A hollow crankpin carries engine oil, fed at 3 bar along the crank's axis, 55.6 mm from the pin's own, and is open at both ends. Each end needs a permanent closure. From the pin's end face inward, there is a 0.5 mm chamfer, then a ground 22.00 mm seat, then an undercut over the last 3 mm before a square shoulder at 11 mm depth. Beyond that the bore is 14 mm. Nothing may stand proud of the end face, because the flywheel is flush with it. The closure goes in after the crank has been pressed together, which squeezes the pin's 42.40 mm ends into 42.22 mm holes in the flywheels. It sees hot oil and up to 5,500 rpm, and is never removed. At two per crank we need 80,000 a year.

At 5,500 rpm, or 576 rad/s, spinning adds ½ × 850 × 576² × 0.0556² Pa = 0.44 MPa to the oil's 0.3 MPa. The oil then pushes on the closure with about 0.74 × π/4 × 22² = 281 N, so a simple press fit will do. At 80,000 a year I choose a cup, cold formed from C10C wire, then ground outside without centres and blackened.

The cup is 22.06 mm across, 0.06 mm over the seat as ground. The flywheel grips the pin with some 280 MPa, which closes the seat by a further 22 × 2 × 280 / 210,000 × 42.4² / (42.4² − 22²) = 0.08 mm. That 0.14 mm of interference strains the cup's 2 mm wall by about 0.6%, well beyond the yield of soft steel. The wall gives a little, and the grip depends less on exact size than a solid plug's would. Even at a yield of 250 MPa the wall presses on the seat with 250 × 2 / 11 = 45 MPa, and at a friction of 0.1 its 6 mm of contact outside the undercut holds about 1.9 kN.

It is 9 mm long, seats on the shoulder and ends 2 mm below the pin's face. The open side faces out, and the floor closes the 14 mm bore. The floor's inner and outer corners have 1 mm radii, which suit the forming tools and lead the cup into its seat. A 5 mm pip stands 3 mm up from the floor.

The model, in OpenSCAD:

```openscad
// Pin plug. Z = 0 is the underside of its floor, on the pin's shoulder; Z rises toward the pin's end face.

$fn = 96;

PIN_BORE = 22;
PLUG_D = PIN_BORE + 0.06;  // press fit
PIP_D = 5;
PIP_H = 3;
PLUG_H = 9;
PLUG_WALL = 2;
PLUG_CORNER = 1;

outer = PLUG_D / 2;
inner = PLUG_D / 2 - PLUG_WALL;
eps = 0.01;

// Cylinder on Z = 0 with its bottom edge rounded.
module rounded_cylinder(r, h) {
    rotate_extrude()
        hull() {
            square([r - PLUG_CORNER, h]);
            translate([0, PLUG_CORNER])
                square([r, h - PLUG_CORNER]);
            translate([r - PLUG_CORNER, PLUG_CORNER])
                circle(r = PLUG_CORNER);
        }
}

module body() {
    rounded_cylinder(outer, PLUG_H);
}

module pocket() {
    translate([0, 0, PLUG_WALL])
        rounded_cylinder(inner, PLUG_H);
}

module pip() {
    translate([0, 0, PLUG_WALL + PIP_H])
        mirror([0, 0, 1])
            rounded_cylinder(PIP_D / 2, PIP_H + eps);
}

// A cup with a pip on its floor.
union() {
    difference() {
        body();
        pocket();
    }
    pip();
}
```
